On a spraying drone, a level crossbar ties the two front legs together and carries the pump. This part joins one end of the bar to a leg. From the point where the two axes cross, the 20 mm bar starts 25.8 mm away; the 22 mm leg passes through the point, 19° off vertical, its top leaning toward the bar. Both are thin aluminium tubes that must not be drilled. If a hard landing spreads the legs, the bar may be pulled with up to 280 N, while pump and hoses add about 15 N downward over both ends. One design should serve left and right. It gets wet with crop spray and has to come off for repair; 200 a year.

Two tubes at an odd angle, gripped without holes, call for a clamp with two bores. I print it in PA12: the angle costs nothing, and 200 a year don't justify a mould.

The leg's sleeve is 29 mm across and 32 mm long, the bar's is 28 mm across and holds 30 mm of tube. Both bores are 0.1 mm over the tubes and leave walls of 3.5 to 4 mm.

One 1.5 mm slit runs in the plane of both axes, from the bar's mouth to the leg, so the same cut lets both bores close. Three M3 screws in lugs above and below squeeze the bar. A fourth passes 17.5 mm from the leg's axis (18.5 mm along the bar's axis from the crossing point), in the solid between leg and bar end, and draws the leg's sleeve shut. At a friction of 0.2, the 280 N pull needs 700 N of squeeze, shared by the three.

The part is symmetrical about the slit, so turned half round it fits the other leg.

The part in OpenSCAD (millimetres):

```openscad
/* Tee clamp. */

$fn = 96;

eps = 0.01;

CLEAR = 3.4;
SPLAY = 19;
SKID_X = 324;
LEG_D = 22;
SKID_Z = LEG_D / 2;
SLEEVE_D = 29;
SLEEVE_L = 32;
SLIT = 1.5;
LUG_HALF = 5.5;
LUG_REACH = 22;
PINCH = 17;
CLAMP_PLAY = 0.1;
BAR_D = 20;
CROSSBAR_Z = 209;
CROSSBAR_HALF = 230;
TEE_L = 56;
TEE_BOLTS = [[-46, 17], [-46, -17], [-27, 17]];

function leg_x(z) = SKID_X - (z - SKID_Z) * tan(SPLAY);

TEE_SEAT = leg_x(CROSSBAR_Z) - CROSSBAR_HALF;
TEE_PINCH = -18.5;

module rectangle(x0, x1, y0, y1, r) {
    offset(r = r) offset(delta = -r)
        translate([x0, y0]) square([x1 - x0, y1 - y0]);
}

// A rod along the leg, centred on the origin.
module leg_rod(d, length) {
    rotate([0, -SPLAY, 0]) cylinder(d = d, h = length, center = true);
}

// A rod along x, from x0 to x1.
module bar_rod(d, x0, x1) {
    translate([x0, 0, 0]) rotate([0, 90, 0]) cylinder(d = d, h = x1 - x0);
}

// A rod along y, centred on y = 0.
module cross_rod(d, x, z, length) {
    translate([x, 0, z]) rotate([90, 0, 0]) cylinder(d = d, h = length, center = true);
}

module lug(x, z) {
    reach = z / PINCH * LUG_REACH;
    rotate([90, 0, 0])
        linear_extrude(2 * LUG_HALF, center = true)
            rectangle(x - 7, x + 7, min(0, reach), max(0, reach), 2);
}

module tee() {
    difference() {
        union() {
            leg_rod(SLEEVE_D, SLEEVE_L);
            bar_rod(SLEEVE_D - 1, -TEE_L, 0);
            cross_rod(8, TEE_PINCH, 0, SLEEVE_D);
            for (b = TEE_BOLTS) lug(b[0], b[1]);
        }
        for (b = TEE_BOLTS) cross_rod(CLEAR, b[0], b[1], 2 * LUG_HALF + 2 * eps);
        leg_rod(LEG_D + CLAMP_PLAY, 2 * SLEEVE_L);
        bar_rod(BAR_D + CLAMP_PLAY, -TEE_L - eps, -TEE_SEAT);
        cross_rod(CLEAR, TEE_PINCH, 0, SLEEVE_D + 2 * eps);
        translate([-TEE_L - eps, -SLIT / 2, -SLEEVE_L])
            cube([TEE_L + eps, SLIT, 2 * SLEEVE_L]);
    }
}

tee();
```
